Two belts carry a walking assist through a 5 mm plastic hip plate, and this part backs that plate's top on its outer face, where two M5 screws pull on it. From the hip axis, the screws stand 18 mm behind and 64 mm above, and 3 mm ahead and 120 mm above. The plate's top is 59 mm wide, from 25 mm behind to 34 mm ahead, and ends 130 mm above the axis with 4 mm corners. Belt stiffeners lie over the part from 42 to 79 mm and from 94.5 to 131.5 mm above the axis, and should lie flat. A 10 N m stumble puts 170 N on each screw, mostly fore and aft. Sweat and showers reach it. The yearly need is 200.

A thin, flat, corrosion-resistant plate is all that is asked, so I laser-cut it from 1 mm 5052-H32 sheet, then tumble and anodise it. It has the plate's width and corners and runs from 46 to 130 mm above the axis, taking in both screws. Each has a 5.5 mm hole. If the sheet took a screw's whole load, the hole would see 170 N / (5 × 1 mm) = 34 MPa.

A slot of 45 × 15 mm saves weight where the upper stiffener hides it. That leaves a 7 mm strip on each side. Each strip takes 85 N on a lever of 7.5 mm: 640 N mm / 8.2 mm³ = 78 MPa, well below the yield of about 190 MPa. The slot's 4 mm corner radii keep the strip ends from notching.

The part in OpenSCAD (millimetres):

```openscad
// Hanger.

$fn = 96;

CLEARANCE = 5.5;  // M5
HANGER_T = 1;
HANGER_REAR = -25;
HANGER_FRONT = 34;
HANGER_FROM = 46;
HANGER_TO = 130;
HANGER_R = 4;
HANGER_SLOT_AT = 104;  // behind the upper band
HANGER_SLOT_W = 45;
HANGER_SLOT_H = 15;
BAND_SCREWS = [[-18, 64], [3, 120]];

eps = 0.01;

module rounded_rectangle(w, h, r) {
    offset(r = r)
        square([w - 2 * r, h - 2 * r], center = true);
}

module hanger() {
    difference() {
        linear_extrude(height = HANGER_T)
            difference() {
                translate([(HANGER_REAR + HANGER_FRONT) / 2, (HANGER_FROM + HANGER_TO) / 2])
                    rounded_rectangle(HANGER_FRONT - HANGER_REAR, HANGER_TO - HANGER_FROM, HANGER_R);
                translate([(HANGER_REAR + HANGER_FRONT) / 2, HANGER_SLOT_AT])
                    rounded_rectangle(HANGER_SLOT_W, HANGER_SLOT_H, HANGER_R);
            }
        for (p = BAND_SCREWS)
            translate([p[0], p[1], -eps])
                cylinder(d = CLEARANCE, h = HANGER_T + 2 * eps);
    }
}

hanger();
```
